- Guards the brake, plugs and hot braking resistor of a door operator. The resistor gives off 25 W on average, and there is no fan.
- Datum: its own lower edge and the motor's axis.
- Drive housing in front: 110 mm wide, with recesses 1.2 mm deep in its sides. Its top is 175 mm up, and the lid laps over its rear edge. M4 threads on each side, 50 mm in front of the axis, 7.5 and 133.5 mm up.
- Floor plate: M3 threads in tabs at the two rear corners, 45° to the sides, 70.2 mm from the axis, 14 mm up.
- Crank tube on the axis: ends 174.3 mm up, with a 23 mm plug that is pulled from above.
- Brake handle: 12 mm across, enters from the right at axis level, 47.3 mm up, and swings upward 4.4° about a pivot 69 mm in from the shroud's right face. The yoke that it screws into stands 6.8 mm behind the right wall, 38.3 to 56.3 mm up.
- No 12 mm test finger may pass the vents.
- Fitters take it off often. 4,000 a year.

One sheet of 1.2 mm aluminium makes three walls and the lid. It fills the housing's recesses flush, and it does not rust where fitters scratch it.

Apart from three cut short above the window, the vents repeat two shapes, 5 x 12 mm slots and 5 mm holes, so a turret press punches them with standard tools and no die. The rear wall alone has 44 of each, about 33 cm² of opening, with more in the sides and lid so that warm air rises out. At 5 mm wide they stop a finger.

Four bends chamfer the rear corners, where the floor's tabs are screwed on. A fifth folds the lid forward. At 176.4 mm high, its underside clears the drive housing by 0.2 mm and the crank tube by 0.9 mm, and a 28 mm hole lets the plug through.

On the right a 16 x 25 mm window, from 38 to 63 mm up, gives the handle room to swing, with over 3 mm above and below. The side fixings let the shroud sit 1.5 mm higher, so a window that began 41 mm up, only 0.2 mm clear of the resting handle, could catch it. One that reached 81 mm up would let a finger in above the yoke to the hot resistor, about 45 mm away; with this one the yoke leaves a finger no gap over 11 mm. The side fixings are 5 x 7 mm slots, which forgive bending errors.

CAD program (build123d, mm):

```python
"""Shroud."""

import math
from functools import cache
from build123d import *

CLEARANCE = {3: 3.4, 4: 4.5, 5: 5.5, 6: 6.6}
SIDES = (1, -1)
CENTRES = 50
DRIVE_Z = 143
THUMB_Y = 0
THUMB_H = (106.5, 232.5)
SHROUD_Z, SHROUD_H, SHROUD_HALF, SHROUD_FRONT, SHROUD_CHAMFER, SHROUD_T, SHROUD_CLIP = 242, 176.4, 55, -56, 9, 1.2, 4
VENT_D, VENT_L, VENT_PITCH, VENT_STEP, VENT_COLUMNS, VENT_ROWS, VENT_TOP, VENT_Y = 5, 12, 7.5, 11.5, 11, 8, 160.5, 1
WINDOW, WINDOW_AT, WINDOW_LINTEL = (16, 25), (-0.5, 50.5), 90  # the brake's yoke, close behind the window, keeps fingers out
THUMB_SLOT = (5, 7)
LID_HALF, LID_RELIEF, LID_GAP, CRANK_HOLE = 43.5, 1.5, 0.3, 28
TAB_SCREW = 14
CORNER_R = (2 * SHROUD_HALF - SHROUD_CHAMFER) / math.sqrt(2)


def polar(r, angle):
    return r * math.cos(math.radians(angle)), r * math.sin(math.radians(angle))


def rect(u0, u1, v0, v1, radius=0):
    with BuildSketch() as shape:
        with Locations(((u0 + u1) / 2, (v0 + v1) / 2)):
            Rectangle(abs(u1 - u0), abs(v1 - v0))
        if radius:
            fillet(shape.vertices(), radius)
    return shape.sketch


def discs(d, spots=((0, 0),)):
    with BuildSketch() as shape:
        with Locations(*spots):
            Circle(d / 2)
    return shape.sketch


def outline(points, radius=0):
    area = sum(a[0] * b[1] - a[1] * b[0] for a, b in zip(points, [*points[1:], points[0]]))
    with BuildSketch() as shape:
        Polygon(points[0], *points[1:][::1 if area > 0 else -1], align=None)
        if radius:
            fillet(shape.vertices(), radius)
    return shape.sketch


def slots(width, length, spots=((0, 0),), angle=90):
    with BuildSketch() as shape:
        with Locations(*spots):
            SlotOverall(length, width, rotation=angle)
    return shape.sketch


def prism(sketches, axis, start, end, draft=0, mode=Mode.ADD, both=False):
    """Extrudes sketches (y, z for x; x, z for y; x, y for z) from start to end, narrowing by draft; both: on the other side too."""
    plane, way = {"x": (Plane.YZ, 1), "y": (Plane.XZ, -1), "z": (Plane.XY, 1)}[axis]
    faces = [face for sketch in (sketches if isinstance(sketches, list) else [sketches]) for face in sketch.faces()]
    solids = [solid for face in faces for solid in extrude(face, abs(end - start), (0, 0, 1), taper=draft, mode=Mode.PRIVATE).solids()]
    ways = (way, -way) if both else (way,)
    add([plane.offset(w * start) * (solid if w * (end - start) > 0 else solid.mirror(Plane.XY)) for w in ways for solid in solids], mode=mode)


def pocket(sketches, axis, start, end, draft=0, both=False):
    prism(sketches, axis, start, end, draft, Mode.SUBTRACT, both)


def vents(window=False, rows=VENT_ROWS):
    """Middles of the slots and of the holes in one field of vents."""
    found = [], []
    for column in range(VENT_COLUMNS):
        for row in range(rows):
            u, v = (column - VENT_COLUMNS // 2) * VENT_PITCH, VENT_TOP - (row + 1 - column % 2) * VENT_STEP
            if not (window and abs(u) < 1.5 * VENT_PITCH and v < WINDOW_LINTEL + VENT_D):
                found[row % 2].append((u, v))
    return found


def lintel_vents():
    """The three vents over the window, which are cut off flat: (u, height)."""
    middle = VENT_TOP - 6 * VENT_STEP
    return [(k * VENT_PITCH, middle + (VENT_D if k else VENT_L) / 2 - WINDOW_LINTEL) for k in (-1, 0, 1)]


def arch(height, u=0, v=0):
    with BuildSketch() as shape:
        add(slots(VENT_D, 2 * height, [(u, v)]))
        add(rect(u - VENT_D, u + VENT_D, v, v + height + 1), mode=Mode.INTERSECT)
    return shape.sketch


def lid_vents():
    shift = VENT_TOP - 3 * VENT_STEP
    return [[(u, v - shift) for u, v in spots if math.hypot(u, v - shift) > CRANK_HOLE / 2 + 9] for spots in vents(rows=6)]


def shroud_plan(inset):
    half, cut = SHROUD_HALF - inset, SHROUD_CHAMFER - inset * (2 - math.sqrt(2))
    with BuildSketch() as shape:
        Polygon(*[(s * x, y) for s in SIDES for x, y in ((half, SHROUD_FRONT - inset), (half, half - cut), (half - cut, half))[::s]], align=None)
        fillet(shape.vertices().filter_by(lambda v: v.Y > 0), 2 * SHROUD_T - inset)
    return shape.sketch


LID_BEND = SHROUD_HALF - 2 * SHROUD_T
LID_X = SHROUD_HALF - SHROUD_T - LID_GAP
LID_OUTLINE = [(s * x, y) for s in SIDES for x, y in ((LID_X, SHROUD_FRONT), (LID_X, LID_BEND - LID_X + LID_HALF), (LID_HALF, LID_BEND))[::s]]
SHROUD_THUMBS = [(THUMB_Y - CENTRES, DRIVE_Z + h - SHROUD_Z) for h in THUMB_H]


@cache
def make_shroud():
    t, knee = SHROUD_T, SHROUD_H - 2 * SHROUD_T
    with BuildPart() as shroud:
        prism(shroud_plan(0), "z", 0, SHROUD_H)
        pocket(shroud_plan(t), "z", 0, SHROUD_H)
        pocket(outline([(SHROUD_FRONT, 0), (SHROUD_FRONT + SHROUD_CLIP, 0), (SHROUD_FRONT, SHROUD_CLIP)]), "x", -SHROUD_HALF, SHROUD_HALF)
        # the lid folds forward from the rear wall, between two reliefs
        pocket(rect(-LID_HALF - LID_RELIEF, LID_HALF + LID_RELIEF, knee, SHROUD_H), "y", LID_BEND, SHROUD_HALF)
        for s in SIDES:
            pocket(rect(s * LID_HALF, s * (LID_HALF + LID_RELIEF), knee - t, knee), "y", LID_BEND, SHROUD_HALF)
        with BuildSketch() as fold:
            with Locations((LID_BEND, knee)):
                Circle(2 * t)
                Circle(t, mode=Mode.SUBTRACT)
                Rectangle(3 * t, 3 * t, align=Align.MIN, mode=Mode.INTERSECT)
        prism(fold.sketch, "x", -LID_HALF, LID_HALF)
        prism(outline(LID_OUTLINE), "z", SHROUD_H - t, SHROUD_H)
        # vents, the window for the brake's release, and the fixing holes
        for s in SIDES:
            long, short = [[(u + VENT_Y, v) for u, v in spots] for spots in vents(window=s > 0)]
            pocket([slots(VENT_D, VENT_L, long), discs(VENT_D, short), slots(*THUMB_SLOT, SHROUD_THUMBS)] + [slots(*WINDOW, [WINDOW_AT])] * (s > 0), "x", s * (SHROUD_HALF - t), s * SHROUD_HALF)
            with Locations(Plane((*polar(CORNER_R, 90 - s * 45), TAB_SCREW), z_dir=(s, 1, 0))):
                Hole(CLEARANCE[3] / 2, 2 * t)
        pocket([arch(height, u + VENT_Y, WINDOW_LINTEL) for u, height in lintel_vents()], "x", SHROUD_HALF - t, SHROUD_HALF)
        for (long, short), axis, face in ((vents(), "y", SHROUD_HALF), (lid_vents(), "z", SHROUD_H)):
            pocket([slots(VENT_D, VENT_L, long), discs(VENT_D, short)] + [discs(CRANK_HOLE)] * (axis == "z"), axis, face - t, face)
    return shroud.part


result = make_shroud()
```
